- Closes the doorway to a machine's 200 V control gear. It is opened only for service, with a key, and must swing right round against the rear.
- Doorway: 680 mm wide and 734 mm high, between 40 mm square tubes. Heights are from its lower edge.
- Two surface hinges, on the right as seen from outside, their pins 1.5 mm inside the doorway's edge, centred 124 and 584 mm up. Each has two M4 screws, 40 mm apart, 20 mm from the pin line.
- A quarter-turn latch for a 22.3 mm hole with two flats 20.3 mm apart, 280 mm from the doorway's middle and 474 mm up. Its tongue grips behind the tube.
- A rubber buffer inside stops the shut door 20 mm behind its outer face.
- An M4 earth stud on the hinge side, 290 mm from the middle and 514 mm up.
- Five a year.

The door is a shallow pan of 1.52 mm steel, 674 x 728 mm, which leaves 3 mm all round. That gap covers the weld distortion of the doorway and the paint.

A flat sheet of this size would drum and twist at the latch. Flanges 20 mm deep on all four sides stiffen it, and the lower one meets the buffer, so no separate stop is needed on the door. The pan weighs about 6.5 kg. With its centre 338 mm from the pins and the hinges 460 mm apart, each hinge is pulled with 64 x 338 / 460 = 47 N, which two M4 screws carry easily.

The latch hole has two flats, so that the barrel cannot turn with the key. All holes are laser-cut in the flat sheet before folding, and the door is then powder coated. The earth stud has a hole of its own, because hinges under paint are no reliable conductor. On the inside, a spot 25 mm across round this hole is masked from the coat, so that the earth wire's terminal lies on bare steel.

CAD program (CadQuery, mm):

```python
"""Rear door. Lies on its outer face: y is the height above the ground, and the doorway's lower edge is at y = 126."""

import math

import cadquery as cq

CLEARANCE = {2.5: 2.9, 3: 3.4, 4: 4.5, 5: 5.5, 6: 6.6, 8: 9}  # ISO 273 medium
PANEL_HOLE = 22.3  # IEC 60947-5-1 panel devices
LATCH_FLATS = 20  # a quarter-turn latch's barrel, in a double-D cut-out
SKIN = 1.52
TUBE = 40
FRAME_TOP = 900
LOW_RAIL_Z = 106
FLOOR_Z = LOW_RAIL_Z + TUBE / 2
UPRIGHT_X = 360
DOOR_GAP = 3
DOOR_DEEP = 20
DOOR_Z = (FLOOR_Z + DOOR_GAP, FRAME_TOP - TUBE - DOOR_GAP)
REAR_DOOR_X = UPRIGHT_X - TUBE / 2 - DOOR_GAP
REAR_LATCH_AT = (280, 600)
REAR_EARTH_AT = (-290, 640)
HINGE_X = -REAR_DOOR_X - DOOR_GAP / 2
HINGE_Z = (250, 710)
HINGE_SPOTS = [(20, -20), (20, 20)]
FITTING_PLAY = 0.3

BEND = 2 * SKIN  # outside radius of the folds
MID_Y = sum(DOOR_Z) / 2
FLAT_X = 2 * (REAR_DOOR_X - BEND)
FLAT_Y = DOOR_Z[1] - DOOR_Z[0] - 2 * BEND


def flange(plane, origin, length, height, t):
    """Folds a flange up from a sheet that lies on z = 0; its outside stands at the origin."""
    r = BEND - t
    c = math.sqrt(0.5)
    return (
        cq.Workplane(plane, origin=origin)
        .moveTo(-BEND, 0)
        .threePointArc((-BEND + BEND * c, BEND - BEND * c), (0, BEND))
        .lineTo(0, height)
        .lineTo(-t, height)
        .lineTo(-t, BEND)
        .threePointArc((-BEND + r * c, BEND - r * c), (-BEND, t))
        .close()
        .extrude(length)
    )


# The flanges stop half a skin short of the flat's corners
side_length = FLAT_Y - SKIN
end_length = FLAT_X - SKIN
side = flange("XZ", (REAR_DOOR_X, MID_Y + side_length / 2, 0), side_length, DOOR_DEEP, SKIN)
end = flange("YZ", (-end_length / 2, DOOR_Z[1], 0), end_length, DOOR_DEEP, SKIN)

door = (
    cq.Workplane("XY", origin=(0, MID_Y, 0))
    .rect(FLAT_X, FLAT_Y)
    .extrude(SKIN)
    .union(side)
    .union(side.mirror("YZ"))
    .union(end)
    .union(end.mirror("XZ", (0, MID_Y, 0)))
)

latch_cutout = (
    cq.Workplane("XY")
    .circle(PANEL_HOLE / 2)
    .extrude(SKIN)
    .intersect(cq.Workplane("XY").box(2 * PANEL_HOLE, LATCH_FLATS + FITTING_PLAY, 4 * SKIN))
    .translate((*REAR_LATCH_AT, 0))
)

# The screws of the door's hinges, as x and y
hinge_spots = [(HINGE_X + x, z + dz) for z in HINGE_Z for x, dz in HINGE_SPOTS]
screw_holes = (
    cq.Workplane("XY")
    .pushPoints(hinge_spots + [REAR_EARTH_AT])
    .circle(CLEARANCE[4] / 2)
    .extrude(SKIN)
)

result = door.cut(latch_cutout).cut(screw_holes)
```
